- Presses the packing round a valve's rising stem and passes on the push of the gland above.
- Stem: 28 mm, polished stainless steel, sliding 152 mm and not turning.
- Stuffing box: 40 mm bore inside its coating. New packing lies 10 mm below the mouth.
- Gland: a flat bridge with a 31 mm hole. Its underside starts 20.5 mm above the mouth and has a recess 47 mm across and 2 deep for centring.
- As the packing wears, the bush must follow it down by at least 12 mm.
- Worst load: 41.4 bar of water under the packing, 2.65 kN.
- Damp air, occasional weeping water; 3,000 a year.

Brass will not rust into the box and is kind to a polished stem, and a plain sleeve turns quickly from bar.

The bore is 28.5 mm and the outside 39.6, which leaves 0.25 mm at the stem and 0.2 at the box: free to slide, but too narrow for braid to squeeze through.

The sleeve is 28.5 mm long below its collar. It starts 10 mm inside the box, so it is guided from the first turn of the nuts, and 18.5 mm remain before the collar meets the mouth. That covers the 12 mm of wear.

The collar is 46 mm across and 4 thick. It fits the gland's recess with 0.5 mm to spare all round, and gives the gland a broad ring to push on. The lower outer edge is chamfered 0.5 mm to enter the box.

CAD program (CadQuery, mm):

```python
"""Gland bush, collar up. z = 0 is its lower end, which on new packing lies 10 mm below the box's mouth."""

import cadquery as cq

BUSH_D, BUSH_BORE, BUSH_H, BUSH_COLLAR_D, BUSH_COLLAR_T = 39.6, 28.5, 32.5, 46, 4

bore, r, collar, under = BUSH_BORE / 2, BUSH_D / 2, BUSH_COLLAR_D / 2, BUSH_H - BUSH_COLLAR_T
profile = [(bore, 0), (r - 0.5, 0), (r, 0.5), (r, under), (collar, under), (collar, BUSH_H), (bore, BUSH_H)]

result = cq.Workplane("XZ").polyline(profile).close().revolve(360, (0, 0, 0), (0, 1, 0))
```
